- Supports one side of a robot's swinging wrist head from the fork's cheek.
- Datum: the cheek's outer face. It has a 100 mm bore and six M4 threads on a 108 circle, in a pocket 116 across.
- A shaft seal lies in that bore, its outer face 4 mm below the datum.
- The head's sleeve comes out through the bore with a 60 × 78 × 10 bearing on it, from 6 to 16 mm above the datum. The sleeve is 85 mm across up to 3 mm below the datum, and its screw heads turn within 83 mm, up to 1 mm above it.
- A reducer in the other cheek fixes the head sideways, so this side must not.
- Radial load: up to 1.5 kN, from the forearm's peak torque of 195 N m over about 0.13 m.
- A belt pulley starts 41.5 mm above the datum.
- Dry, under a cover; 300 a year.

Two bearings that both fixed the head sideways would fight each other, so this one floats. The 78 mm seat is 13 mm long for a ring 10 mm wide. The ring can slide, and has 1 mm before it meets the lip.

The cap centres itself by a 4 mm spigot in the cheek's 100 mm bore. The spigot also ends at the seal and keeps it in place. Below the bearing the bore opens to 88 mm, which clears the 85 mm sleeve and its screw heads.

The flange is 115 mm across and 8 mm thick for the six M4 screws. Above it a 92 mm nose leaves 7 mm of wall round the bearing, ample for 1.5 kN. A lip with a 73 mm hole covers the edge of the bearing's outer ring. The whole cap ends 20 mm above the datum, well below the belt. It is a turned part in 6061, with spigot and seat on one axis.

The model, in CadQuery:

```python
"""Cheek cap. The cheek's outer face, the datum, lies at z = 66, and z points out of the cheek."""

import cadquery as cq

LEAD_IN = 0.5
SLIP = 0.04
BEARING_FIT = 0.01
CLEAR = {3: 3.4, 4: 4.5, 5: 5.5, 6: 6.6, 8: 9, 10: 11, 12: 13.5, 16: 18}

WAVE_J5_OD = 115
CHEEK_Y = 66
CHEEK_BORE = 100
CHEEK_SCREW_PCD = 108

spigot_r = (CHEEK_BORE - SLIP) / 2
flange_r = WAVE_J5_OD / 2
boss_r = 92 / 2
recess_r = 88 / 2
seat_r = (78 + BEARING_FIT) / 2
lip_r = 73 / 2

# The closed profile of (radius, height), with its square outer corners chamfered.
profile = [
    # outside, upwards
    (spigot_r - LEAD_IN, CHEEK_Y - 4),
    (spigot_r, CHEEK_Y - 4 + LEAD_IN),
    (spigot_r, CHEEK_Y),
    (flange_r - LEAD_IN, CHEEK_Y),
    (flange_r, CHEEK_Y + LEAD_IN),
    (flange_r, CHEEK_Y + 8 - LEAD_IN),
    (flange_r - LEAD_IN, CHEEK_Y + 8),
    (boss_r, CHEEK_Y + 8),
    (boss_r, 86 - LEAD_IN),
    (boss_r - LEAD_IN, 86),
    # inside, downwards
    (lip_r + LEAD_IN, 86),
    (lip_r, 86 - LEAD_IN),
    (lip_r, 83 + LEAD_IN),
    (lip_r + LEAD_IN, 83),
    (seat_r, 83),
    (seat_r, 70 + LEAD_IN),
    (seat_r + LEAD_IN, 70),
    (recess_r, 70),
    (recess_r, CHEEK_Y - 4 + LEAD_IN),
    (recess_r + LEAD_IN, CHEEK_Y - 4),
]

cap = cq.Workplane("XZ").polyline(profile).close().revolve(360, (0, 0, 0), (0, 1, 0))

# Screw clearance holes through the flange
screw_holes = (
    cq.Workplane("XY", origin=(0, 0, CHEEK_Y + 8))
    .polarArray(CHEEK_SCREW_PCD / 2, 0, 360, 6)
    .circle(CLEAR[4] / 2)
    .extrude(-9)
)

result = cap.cut(screw_holes)
```
